- Turns inside a shower cartridge with the handle, carrying the lever that slides a ceramic disc. Heights count from its underside.
- Housing: 31.7 mm bore below a roof at 4 mm, then a 23.3 mm journal up to 12 mm. A fixed rib, 20° wide from radius 13.2 outward, hangs to 1.3 mm, at mid-swing opposite the side the lever tilts to, and must stop the swing at ±55°.
- Disc carrier: guide block 10.2 x 14 mm, 3 high, sliding 5 mm below and turning with this piece.
- Lever: 10 mm square, its two edges on the side it tilts to bevelled 1.6 mm, on a 4 x 22 mm pin at 12.5 mm, with a 4.5 mm radius hub and an arm whose tip, centred 11.8 mm below the pin, drives the carrier. It tilts 25° from upright and must be stopped at both ends.
- Hot-limit ring: 27.2 mm outside, 2.6 high, standing at 15.4 mm. It resets by hand in 5° steps and must stay on by itself.
- Hand load: 5 N m in swing or tilt. Upward thrust comes from the disc's seals.
- Yearly need: 50,000.

The handle's full 5 N m passes through a piece pierced by a slot, so I mould it in PPS-GF40, which is stiff and keeps its fit in the journal.

A 31 mm flange takes the upward thrust. Only a narrow land beside the 23 mm neck touches the roof, which keeps the friction radius short. A 130° track in the flange gives the 20° rib its 110° of swing.

Below, a slot 10.35 mm wide guides the carrier. Above, the lever's slot widens toward the top, and its two ends are the tilt stops. The open end is the most stressed place, by estimate 85 to 100 MPa at 5 N m, so its corners are rounded. That must be tested.

The crown has 72 teeth, one for each 5 degrees. Two beads, ramped both ways, overlap the ring by 0.2 mm, so it snaps on and pulls off.

Pockets round the slot even out the walls. The 4.05 mm cross hole for the pin needs slides in the mould. At 3.2 mm up the carrier's slot has narrowed to 10.28 mm, so the lever's slot above it starts at 10.28 mm too. At 10.4 mm it would leave a 0.06 mm ledge on each side that catches the lower core. From there it narrows to 10.2 mm at the pin, which is only about 0.25° of draft a side, so the core is polished lengthwise there.

CAD program (CadQuery, mm):

```python
"""Lever holder."""

from math import cos, radians, sin, tan
import cadquery as cq

DRAFT = 0.6
ROOT_R = 0.5
FLOOR_Z = 32
STEM = 10
STEM_R = 2
CASING_HALF_H = 10
PLATE_H = 8.5
DISC_GAP = 0.3
FIXED_H = 3.2
MOVING_H = 4.5
CARRIER_H = 3.5
GUIDE_W = 10.2
GUIDE_L = 14
GUIDE_H = 3
GUIDE_R = 1.5
GUIDE_PLAY = 0.15
HOLDER_D, HOLDER_H, NECK_D, CORE_OUT_R, THRUST_R, STOP_RIB_R, STOP_HALF = 31, 4, 23, 8.2, 12.8, 13.2, 10
RING_Z = 87.4
RING_H = 2.6
RING_PLAY = 0.15
TEETH = 72
TOOTH_H = 0.6
HOLDER_TOP = 91
BEAD_W = 5.8
BEAD_GRIP = 0.2
PIVOT_Z = 84.5
PIN_D = 4
PIN_HOLE = 4.05
ARM = 11.8
HUB_R = 4.5
TILT = 25
SWING = 55
TRAVEL = ARM * sin(radians(TILT))
BALANCER_Z = FLOOR_Z + CASING_HALF_H
PLATE_Z = BALANCER_Z + CASING_HALF_H
FIXED_Z = PLATE_Z + PLATE_H + DISC_GAP
MOVING_Z = FIXED_Z + FIXED_H
CARRIER_Z = MOVING_Z + MOVING_H
HOLDER_Z = CARRIER_Z + CARRIER_H


def lean(height, angle=DRAFT):
    return height * tan(radians(angle))


def polar(radius, angle):
    return radius * cos(radians(angle)), radius * sin(radians(angle))


def sector(plane, inner, outer, start, end):
    middle = (start + end) / 2
    return (
        plane.moveTo(*polar(inner, start))
        .lineTo(*polar(outer, start))
        .threePointArc(polar(outer, middle), polar(outer, end))
        .lineTo(*polar(inner, end))
        .threePointArc(polar(inner, middle), polar(inner, start))
        .close()
    )


def teeth(radius, inset=0):
    """The serration that indexes the limit ring; its steep flanks don't ride over each other."""
    corners = [cq.Vector(*polar(radius - TOOTH_H * deep, (k + share) * 360 / TEETH))
               for k in range(TEETH) for share, deep in ((-0.17, 0), (0.17, 0), (0.33, 1), (0.67, 1))]
    # Outward normals of the sides; each corner moves in so that both its sides shift by the inset
    normals = [(b - a).cross(cq.Vector(0, 0, 1)).normalized() for a, b in zip(corners, corners[1:] + corners[:1])]
    return [corner - (m + n) * (inset / (1 + m.dot(n)))
            for corner, m, n in zip(corners, normals[-1:] + normals[:-1], normals)]


r, neck = HOLDER_D / 2, NECK_D / 2
pivot, shoulder, top, guide = PIVOT_Z - HOLDER_Z, RING_Z - HOLDER_Z, HOLDER_TOP - HOLDER_Z, GUIDE_H + 0.2
front = STEM / 2 / cos(radians(TILT))

# The flange bears on a narrow land at the neck
points = [(0, 0), (r, 0), (r - lean(HOLDER_H), HOLDER_H - 0.2), (THRUST_R, HOLDER_H),
          (neck + lean(shoulder - HOLDER_H), HOLDER_H), (neck, shoulder), (0, shoulder)]
section = (
    cq.Sketch()
    .polygon(points + points[:1])
    .vertices(cq.selectors.NearestToPointSelector((*points[2], 0)) + cq.selectors.NearestToPointSelector((*points[4], 0)))
    .fillet(ROOT_R)
    .reset()
)
holder = cq.Workplane("XZ").placeSketch(section).revolve(360, (0, 0, 0), (0, 1, 0))

crown = (
    cq.Workplane("XY", origin=(0, 0, shoulder))
    .polyline(teeth(neck - 0.02))
    .close()
    .workplane(offset=top - shoulder)
    .polyline(teeth(neck - 0.02, lean(top - shoulder)))
    .close()
    .loft(ruled=True)
)
holder = holder.union(crown)

# two beads, ramped both ways, that keep the limit ring on
root, crest = neck - TOOTH_H - 0.1, shoulder + RING_H + 2 * BEAD_GRIP
beads = (
    cq.Workplane("XZ")
    .polyline([(root, crest - 0.8), (neck - TOOTH_H + RING_PLAY + BEAD_GRIP, crest), (root, top)])
    .close()
    .revolve(360, (0, 0, 0), (0, 1, 0))
    .intersect(cq.Workplane("XY").box(HOLDER_D, BEAD_W, top, centered=(True, True, False)))
)
holder = holder.union(beads)

# track of the housing's stop rib
stop_track = sector(cq.Workplane("XY", origin=(0, 0, HOLDER_H)),
                    STOP_RIB_R - 0.3, r + 1, 90 - SWING - STOP_HALF, 90 + SWING + STOP_HALF).extrude(-3)
holder = holder.cut(stop_track)

# guides the carrier and turns it
track = cq.Sketch().rect(GUIDE_W + GUIDE_PLAY, GUIDE_L + TRAVEL + 0.8).vertices().fillet(GUIDE_R).reset()
holder = holder.cut(cq.Workplane("XY").placeSketch(track).extrude(guide, taper=DRAFT))

# The lever's slot; its two ends are the stops for shut and open, and the open one has round corners
slot = [
    cq.Sketch()
    .push([(0, (y0 + y1) / 2)])
    .rect(STEM + play, y1 - y0)
    .reset()
    .vertices("<Y")
    .fillet(STEM_R)
    .reset()
    .moved(cq.Location(cq.Vector(0, 0, z)))
    for z, y0, y1, play in (
        (guide, -front - 0.2, 7.5, 0.28),  # no wider than the carrier's slot is here, so that the lower core draws
        (pivot, -front, HUB_R + 0.2, 0.2),
        (top, -front - lean(top - pivot, TILT), STEM / 2, 0.4),
    )
]
holder = holder.cut(cq.Workplane("XY").placeSketch(*slot).loft(ruled=True))

# core-outs all round the slot
sides = [(CORE_OUT_R, 0), (-CORE_OUT_R, 0)]
lower = (
    cq.Workplane("XY")
    .pushPoints(sides)
    .slot2D(8, 2.6, 90)
    .extrude(pivot - PIN_D / 2 - 1.3, taper=DRAFT)
)
ahead = (
    cq.Workplane("XY")
    .pushPoints([(0, -CORE_OUT_R - 0.4)])
    .slot2D(7.5, 2.3)
    .extrude(pivot - 1.5, taper=DRAFT)
)
upper = (
    cq.Workplane("XY", origin=(0, 0, top))
    .pushPoints(sides)
    .slot2D(8, 2.6, 90)
    .extrude(pivot + PIN_D / 2 + 1.3 - top, taper=DRAFT)
)
back = (
    cq.Workplane("XY", origin=(0, 0, top))
    .pushPoints([(2, CORE_OUT_R), (-2, CORE_OUT_R)])
    .circle(1.4)
    .extrude(pivot - 4 - top, taper=DRAFT)
)
holder = holder.cut(lower).cut(ahead).cut(upper).cut(back)

pin_hole = cq.Workplane("YZ", origin=(0, 0, pivot)).circle(PIN_HOLE / 2).extrude(HOLDER_D / 2, both=True)
holder = holder.cut(pin_hole)

result = holder
```
